The angle sensor at the back of a servo motor is turned to its zero by hand and then has to stay there for good. Three of these parts, 120 degrees apart, press it into its seat.

Radii are from the shaft's axis and heights from the housing's hub face. The sensor's case is a ring from radius 16.5 to 19, and its top is at height 4, give or take a few tenths. An M3 thread, 6 mm deep, goes into the hub face at radius 23.5. From there a rib at the same height, 5.9 mm wide at its top, runs outward to the chamber's wall. The shaft's nut turns inside radius 9.3. The cover leaves room up to height 12 and radius 34.

Each must press on the case with at least 250 N, at -20 to 110 C and under vibration. We use 30,000 a year.

Case and hub differ in height by 4 mm, and that step varies. A flat washer would tilt, so I make a strap clamp: the toe lies on the case, a bent heel 4 mm deep stands on the rib, and the screw pulls between them. The clamp rocks slightly and takes up the scatter.

The toe reaches 6.5 mm inward from the screw, to radius 17, and covers 2 mm of the case. The heel ends 8 mm outward. An M3 screw at 0.4 N m pulls with about 670 N, and at least half of that, 330 N, reaches the toe.

Beside the 3.4 mm hole 8.6 mm of the 12 mm width is left, 1.5 mm thick. With the load at the toe's tip, bending there reaches 368 × 6.5 / 3.23 = 740 MPa. Soft steel would yield, so the clamp is stamped and bent from soft C45, then hardened to 43 HRC. The bend's inside radius is 2.25 mm, one and a half times the thickness.

The part in build123d (millimetres):

```python
"""Resolver clamp. A strap clamp: it rocks on its heel until its toe bears on the resolver.

The origin is on the screw's axis at the strap's underside: radius 23.5, height 4. x points away from the shaft, z away from the hub.
"""

from build123d import *

REAR_AT = 124
RESOLVER_AT = 181
M3_CLEAR = 3.4
HUB_END = 69
RESOLVER_L = 16
CLAMP_T = 1.5
CLAMP_W = 12
CLAMP_TOE = 6.5
CLAMP_HEEL = 8
CLAMP_BEND_R = 2.25
CLAMP_RISE = RESOLVER_AT + RESOLVER_L - REAR_AT - HUB_END


def half_section(*corners):
    """The strap's outline seen from the side, from corners (x, z) or (x, z, fillet)."""
    with BuildSketch(Plane.XZ) as sketch:
        with BuildLine():
            Polyline(*[corner[:2] for corner in corners], close=True)
        make_face()
        for r, z, size in (corner for corner in corners if len(corner) == 3):
            fillet(sketch.vertices().sort_by_distance((r, z, 0))[0], size)
    return sketch.sketch


with BuildPart() as clamp:
    extrude(half_section((-CLAMP_TOE, 0), (CLAMP_HEEL - CLAMP_T, 0, CLAMP_BEND_R), (CLAMP_HEEL - CLAMP_T, -CLAMP_RISE), (CLAMP_HEEL, -CLAMP_RISE),
                         (CLAMP_HEEL, CLAMP_T, CLAMP_BEND_R + CLAMP_T), (-CLAMP_TOE, CLAMP_T)), amount=CLAMP_W / 2, both=True)
    Hole(M3_CLEAR / 2)

result = clamp.part
```
